This is the visible outer half of the robot's right arm. Datum: the shoulder axis, at the outer face of a flat metal core; dimensions forward and down. At the joint with the inner half, the outline runs round circles at (0, 0) radius 47, (185, 309) radius 23 and (43, 172) radius 56, with a hollow of radius 32 at (114, 160). That joint is a sloping plane: measured from the core's outer face, it lies 2 mm inward at (0, 0), 5 mm outward at (43, 172) and 6 mm outward at (185, 309). The core takes M4 screws at (0, 45), (11, 120), (21, 182) and (99, 233), driven from the inside. Beyond the core the inner half offers two sockets 5.2 mm wide, at (135, 253) and (181, 308), with their floors 1 mm inward of the core's outer face. A light bar 5 mm wide shows between (117, 265) and (151, 291), within a 30 mm wide inlay running from (115, 263) to (205, 324). Someone may push the tip with 100 N. It's painted; 80 a year.

No screw may show outside, so all fixings grow from the inner face. Those bosses, the curved skin and 80 a year point to printed PA12, with a 3 mm wall that thins to about 2.4 mm where the outer face rounds over into the sides.

Four 11 mm bosses bear on the metal core, each with a rib 30 mm long and 2.5 thick across it to spread the pressure. Their 5 mm holes take M4 inserts for the screws. With the tip 207 mm from the elbow screw and the forearm screw 93 mm from it, 100 N becomes about 220 N at the forearm boss. Over an insert 5 mm thick and 6 long that is some 7 MPa.

Past the core, two 5 mm pegs enter the inner half's sockets and are bonded.

The inlay lies in a recess 1.2 mm deep with 0.3 mm of play round it. A 5.4 mm wide slot passes through for the light.

The model, in CadQuery:

```python
"""Right outer arm shell.

It stands in the robot's own frame: origin on the floor at the robot's middle, Z up, forward along -Y.
The shoulder axis lies at y = 73, z = 1230, and the outer face of the metal core, here called the spine, at x = -224.
The left arm's shell is built first, at +X, and then mirrored.
"""

import math
import cadquery as cq

WALL = 3
SHOULDER_Y, SHOULDER_Z = 73, 1230
ARM_CIRCLES = [(SHOULDER_Y, SHOULDER_Z, 47), (-41, 1070, -32), (-112, 921, 23), (30, 1058, 56)]
ARM_OUTSIDE = [(0, 222, 229, 230), (0.8, 227, 237, 235), (4, 233, 243, 239), (13, 238, 247, 242)]
HAND_ENDS, HAND_R, HAND_LIGHT = ((-132, 906), (-42, 967)), 15, ((-78, 939), (-44, 965), 5)
SPINE_X = 218
SPINE_T = 6
ARM_SCREWS, FOREARM_SCREW, ARM_PEGS = [(73, 1185), (62, 1110), (52, 1048)], (-26, 997), [(-108, 922), (-62, 977)]
ARM_BOSS = (13, 11)
ARM_RIB = (30, 2.5)
ARM_PEG = 5


def across(d, places, x0, x1):
    return cq.Workplane("YZ", origin=(x0, 0, 0)).pushPoints(places).circle(d / 2).extrude(x1 - x0)


def arm_plane(level):
    points = [cq.Vector(x, y, z) for x, (y, z, _) in zip(level, (ARM_CIRCLES[0], ARM_CIRCLES[3], ARM_CIRCLES[2]))]
    normal = (points[1] - points[0]).cross(points[2] - points[0])
    return lambda y, z: points[0].x - (normal.y * (y - points[0].y) + normal.z * (z - points[0].z)) / normal.x


def belt(circles, place):
    """A closed run of lines and arcs, anticlockwise round circles (u, v, radius); a negative radius is a hollow."""
    normals = []
    for (u0, v0, r0), (u1, v1, r1) in zip(circles, [*circles[1:], circles[0]]):
        normals.append(math.atan2(v1 - v0, u1 - u0) - math.acos((r0 - r1) / math.hypot(u1 - u0, v1 - v0)))

    def at(k, a):
        u, v, r = circles[k]
        return cq.Vector(*place(u + r * math.cos(a), v + r * math.sin(a)))

    edges = []
    for k, (a, b) in enumerate(zip([normals[-1], *normals], normals)):
        sweep = (b - a) % math.tau if circles[k][2] > 0 else -((a - b) % math.tau)
        edges.append(cq.Edge.makeThreePointArc(at(k, a), at(k, a + sweep / 2), at(k, b)))
        edges.append(cq.Edge.makeLine(at(k, b), at((k + 1) % len(circles), b)))
    return cq.Wire.assembleEdges(edges)


def arm_skin(inset):
    """The left arm's outer half, or a surface so far under it, which runs on past the parting."""
    wires = []
    for k, (edge, *level) in enumerate(ARM_OUTSIDE):
        share = k / (len(ARM_OUTSIDE) - 1)
        x = arm_plane([v - (inset * share ** 2 if k else abs(inset) / 3) for v in level])
        circles = [(y, z, r - edge - inset * (1 - 0.6 * share ** 2)) for y, z, r in ARM_CIRCLES]
        wires.append(belt(circles, lambda y, z: (x(y, z), y, z)))
    return cq.Workplane(obj=cq.Solid.makeLoft(wires))


def capsule(ends, radius):
    (y0, z0), (y1, z1) = ends
    return (
        cq.Workplane("YZ", origin=(200, (y0 + y1) / 2, (z0 + z1) / 2))
        .slot2D(math.dist(*ends) + 2 * radius, 2 * radius, math.degrees(math.atan2(z1 - z0, y1 - y0)))
        .extrude(60)
    )


def ribbed_bosses(d, places, x0, x1):
    """Bosses, each with a rib across it; both bear on the spine"""
    ribs = cq.Workplane("YZ", origin=(x0, 0, 0)).pushPoints(places).rect(*ARM_RIB).extrude(x1 - x0)
    return across(d, places, x0, x1).union(ribs)


def light_seat():
    """The middle of the forearm's light, on the outer face; X runs along it."""
    x = arm_plane(ARM_OUTSIDE[-1][1:])
    a, b = (cq.Vector(x(*p), *p) for p in HAND_LIGHT[:2])
    side = cq.Vector(x(0, 1000), 0, 1000) - a
    return cq.Plane(origin=(a + b) * 0.5, xDir=b - a, normal=(b - a).cross(side))


def light_bar(grow, low, high):
    width = HAND_LIGHT[2] + grow
    return (
        cq.Workplane(light_seat())
        .workplane(offset=low)
        .slot2D(math.dist(*HAND_LIGHT[:2]) + width, width)
        .extrude(high - low)
    )


def make_left_outer_arm_shell():
    face, screws = SPINE_X + SPINE_T, [*ARM_SCREWS, FOREARM_SCREW]
    room = (
        arm_skin(WALL)
        .cut(ribbed_bosses(ARM_BOSS[1], screws, face, 260))
        .cut(across(ARM_PEG, ARM_PEGS, 200, 260))
    )
    return (
        arm_skin(0)
        .cut(capsule(HAND_ENDS, HAND_R + 0.3).cut(arm_skin(1.2)))
        .cut(room)
        .union(ribbed_bosses(ARM_BOSS[1], screws, face, 231))
        .union(across(ARM_PEG, ARM_PEGS, 223.5, 233))
        .cut(light_bar(0.4, -8, 3))
        .cut(across(5, screws, 210, face + 8))
    )


result = make_left_outer_arm_shell().mirror("YZ")
```
